Each foot of a boat's radar mast stands on a 3 mm aluminium deck and is screwed down from above. Please design what receives those screws underneath, for one foot.

The foot is 4 mm thick and has four 6.6 mm holes in a straight fore-and-aft row, 140 mm apart. Stainless M6 screws reach 9 mm below the deck. Taking the row's middle as datum, there is free room 19 mm outboard, 79 mm inboard, 280 mm forward and 290 mm aft.

In a hard sideways slam the radar lifts the foot with about 360 N. The thin deck must not dimple round the screws. Below deck it is damp and salty, and there is no room to hold four spanners. Yearly need: 100.

Four loose nuts would each need a spanner and would press on small spots of a thin deck. One tapped bar does both jobs: it can't spin, and it spreads the pull along the whole foot.

The bar is 5052, like the deck, so the two don't corrode each other. The stainless screws would corrode its threads where salt water gets in, so they are set in locking compound, which fills the threads and also keeps the screws from shaking loose. It is laser-cut from 8 mm plate, then drilled and tapped M6 at 70 and 210 mm each side of the middle. Eight millimetres gives 1.3 diameters of thread, and the screws come through by 1 mm. Even one screw could carry all 360 N, so the thickness serves thread length and stiffness rather than strength.

At 28 mm wide it stays 5 mm inside the outboard limit. At 460 mm long it runs 20 mm past the end holes. The corners are rounded to 10 mm.

The model, in CadQuery:

```python
"""Mast backing."""

import cadquery as cq

FRAME_T = 8
MAST_BOLT_Y = [200, 340, 480, 620]

BACKING_HOLES = [(0, y - sum(MAST_BOLT_Y) / 4) for y in MAST_BOLT_Y]

backing = cq.Workplane("XY").rect(28, 460).extrude(FRAME_T).edges("|Z").fillet(10)
holes = cq.Workplane("XY").pushPoints(BACKING_HOLES).circle(6 / 2).extrude(FRAME_T)  # M6

result = backing.cut(holes)
```
